Belts, a motor and a lifting slide work inside a robot's head, and a cover must close its front and both sides over a height of 316.5 mm, and lift off upward for service. Taking the head's middle plane, the tool shaft's axis and the head's underside as datums: a 12 mm back plate centred 50 mm behind the axis has side edges 57.8 mm from the middle, with M4 threads 15.5, 93.5, 171.5 and 249.5 mm up; the floor plate reaches 39.5 mm ahead and 57.5 mm to each side, with front corners of 7.5 mm radius, and the moving parts 39 mm ahead and 55 mm to the right, with a corner of 7 mm radius there. A lid is joined permanently inside the top, and its rear box meets the rear edges over their upper 73 mm; the machine needs 300 a year, used indoors near glue and hands.

One strip of 1.2 mm steel with two bends wraps front and sides, so there is no seam where the operator looks or reaches. Steel also lets the lid be welded in and the seams ground flush before powder coating.

The inside width is 115.6 mm, exactly that of the back plate, so the sides lie on its edges and the screws pull nothing out of shape. Four 4.5 mm holes on each side meet the threads.

The front's inner face stands 39.8 mm ahead of the shaft. That leaves 0.8 mm to the moving parts and 0.3 mm to the floor plate. It is tight, so the bends must be held well. The outer bend radius is 9 mm.

The rear edges end 3.5 mm behind the back plate and hide its edge. The cut edges all round the sheet are broken by 0.3 mm while it is flat, since it is too large to tumble; those of the holes stay as cut, under the screw heads and against the back plate.

The part in CadQuery (millimetres):

```python
"""Head cover."""

import cadquery as cq

HEAD_W = 118
HEAD_FRONT = -41
HEAD_REAR = 59.5
HEAD_BOTTOM = 495.5
HEAD_TOP = 812
HEAD_T = 1.2
HEAD_R = 9
BACK_FACE = 44
BACK_T = 12
BACK_MID = BACK_FACE + BACK_T / 2
COVER_SCREW_ZS = [511 + k * 78 for k in range(4)]
CLEAR = {2.5: 2.9, 3: 3.4, 4: 4.5, 5: 5.5, 6: 6.6}
EDGE_BREAK = 0.3


def block(width, front, r):
    """A block from front to the rear of the head, with its front corners rounded."""
    return (
        cq.Workplane("XY", origin=(0, front, 0))
        .box(width, HEAD_REAR - front, HEAD_TOP - HEAD_BOTTOM, centered=(True, False, False))
        .edges("|Z and <Y")
        .fillet(r)
    )


def rim(sheet, t):
    """The cut edges of a bent sheet without holes, on both its sides. On sheets too large for the tumbler they are brushed by hand."""
    return sheet.faces("<Z or >Z or >Y").edges().filter(lambda edge: abs(edge.Length() - t) > 0.001)


brushed = True

cover = block(HEAD_W, HEAD_FRONT, HEAD_R).cut(
    block(HEAD_W - 2 * HEAD_T, HEAD_FRONT + HEAD_T, HEAD_R - HEAD_T)
)
if brushed:
    cover = rim(cover, HEAD_T).chamfer(EDGE_BREAK)

screw_holes = (
    cq.Workplane("YZ")
    .pushPoints([(BACK_MID, z - HEAD_BOTTOM) for z in COVER_SCREW_ZS])
    .circle(CLEAR[4] / 2)
    .extrude(HEAD_W, both=True)
)

result = cover.cut(screw_holes)
```
